Covering the wheel screw of a robotic mower is this part's only duty, but it must stay on through knocks and wet grass, and come off with a screwdriver when the wheel is changed. It sits on the wheel's flat face, z = 0, inside a ring of 60.6 mm bore. The ring stands 2.5 mm above that face, and ridges just outside it, midway between the slots, 3.5 mm, at a radius of 33.4 mm. Five slots, 72 degrees apart and 5.6 wide, pass through the face between radii of 27.7 and 30.2 mm, and behind them a ledge faces inward at z = -8. The screw head and its 15 mm washer stand 4.8 mm above the face. Sunlight reaches it all summer; 40,000 are needed a year.

It has to hold without tools and let go on purpose, so I make it a snap-in ASA moulding, which stands sunlight unpainted.

- **Dome:** 59.8 mm across at the foot and 12 mm high with 2 mm walls. That leaves 10 mm inside, ample over the 4.8 mm screw head. The top has a shallow sunk field, 0.4 mm deep.
- **Legs:** five, each 5 mm wide and 1.4 mm thick, with hooks that reach a radius of 30.8 mm. They bend 0.6 mm to pass the slot, a strain of about 1.5 x 1.4 x 0.6 / 8.9² = 1.6%, which ASA takes for the few times the cap is fitted.
- **Release:** the hooks hold on a ramp 35 degrees from the pull, not on a square step, so they slide out when levered.
- **Notch:** a gap 6 mm wide and 4 mm high in the rim, between two legs, takes the screwdriver. Its top edge, at a radius of 29.2 mm, lies only 0.5 mm higher than the ridge outside, so the blade goes in sloping down: at 15 degrees it has 0.5 x cos 15° + 4.2 x sin 15° = 1.6 mm, room for one 4 mm wide and 0.8 mm thick. A twist then lifts the cap.

The part in CadQuery (millimetres):

```python
"""Hub cap."""

import math
import cadquery as cq

STAR_POINTS = 5
STAR_TURN = 95  # degrees from x to the middle of a gap between two legs
CAP_R, CAP_TOP_R, CAP_H, CAP_WALL = 30, 24, 12, 2
CAP_FIELD_R, CAP_FIELD_H = 21.5, 0.4
CAP_LEG_W, CAP_LEG_T, CAP_LEG_L, CAP_BARB = 5, 1.4, 8.1, 0.8


def tan(degrees):
    return math.tan(math.radians(degrees))


def turned(profile, rounded=None, radius=0):
    """A solid of revolution about z, from its corners (r, z), the rounded ones with a radius."""
    sketch = cq.Sketch().polygon([*profile, profile[0]])
    if rounded:
        sketch = sketch.vertices(rounded).fillet(radius)
    return cq.Workplane("XZ").placeSketch(sketch).revolve(360, (0, 0, 0), (0, 1, 0))


def leg_sectors(top, bottom, draft=1):
    """The widths of a hub cap's five legs."""
    half = CAP_LEG_W / 2
    far = half - abs(bottom - top) * tan(draft)
    sector = (
        cq.Workplane("YZ", origin=(CAP_R - 6, 0, 0))
        .polyline([(-half, top), (-far, bottom), (far, bottom), (half, top)])
        .close()
        .extrude(11)
    )
    return (
        cq.Workplane("XY")
        .polarArray(0, STAR_TURN + 180 / STAR_POINTS, 360, STAR_POINTS)
        .eachpoint(lambda loc: sector.val().moved(loc), combine=True)
    )


CAP_EDGE = CAP_R - 0.1
CAP_LEG_FACE = [(CAP_EDGE, 0), (CAP_R, 0.35 - CAP_LEG_L), (CAP_R + CAP_BARB, -CAP_LEG_L - 0.8)]  # a barb lets go over its ramp of 35 degrees


def pry_notch():
    """For the screwdriver that levers a hub cap off"""
    return (
        cq.Workplane("XY")
        .center(CAP_R - 1, 0)
        .rect(8, 6)
        .extrude(4, taper=3)
        .rotate((0, 0, 0), (0, 0, 1), STAR_TURN + 2 * 360 / STAR_POINTS)
    )


inside, tip = CAP_EDGE - CAP_LEG_T, -CAP_LEG_L - 3.8

cap = turned(
    [(0, 0), (CAP_EDGE, 0), (CAP_EDGE - 0.1, 3), (CAP_TOP_R, CAP_H), (0, CAP_H)],
    "not (<X or <Y)",
    2,
)
cavity = turned(
    [(0, 0), (inside, 0), (CAP_EDGE - CAP_WALL, 2.5), (CAP_TOP_R - 1.1, CAP_H - CAP_WALL), (0, CAP_H - CAP_WALL)],
    ">Y and (not <X)",
    1,
)
field = cq.Solid.makeCone(
    CAP_FIELD_R - CAP_FIELD_H, CAP_FIELD_R, CAP_FIELD_H, pnt=cq.Vector(0, 0, CAP_H - CAP_FIELD_H)
)
cap = cap.cut(cavity).cut(cq.Workplane(obj=field)).cut(pry_notch())

leg = [(inside, 0), *CAP_LEG_FACE, (CAP_R + CAP_BARB - 0.05, -CAP_LEG_L - 1.3), (CAP_R - 0.5, tip), (inside + 0.15, tip)]
cap = cap.union(turned(leg).intersect(leg_sectors(0, tip)))  # snap legs

result = cap
```
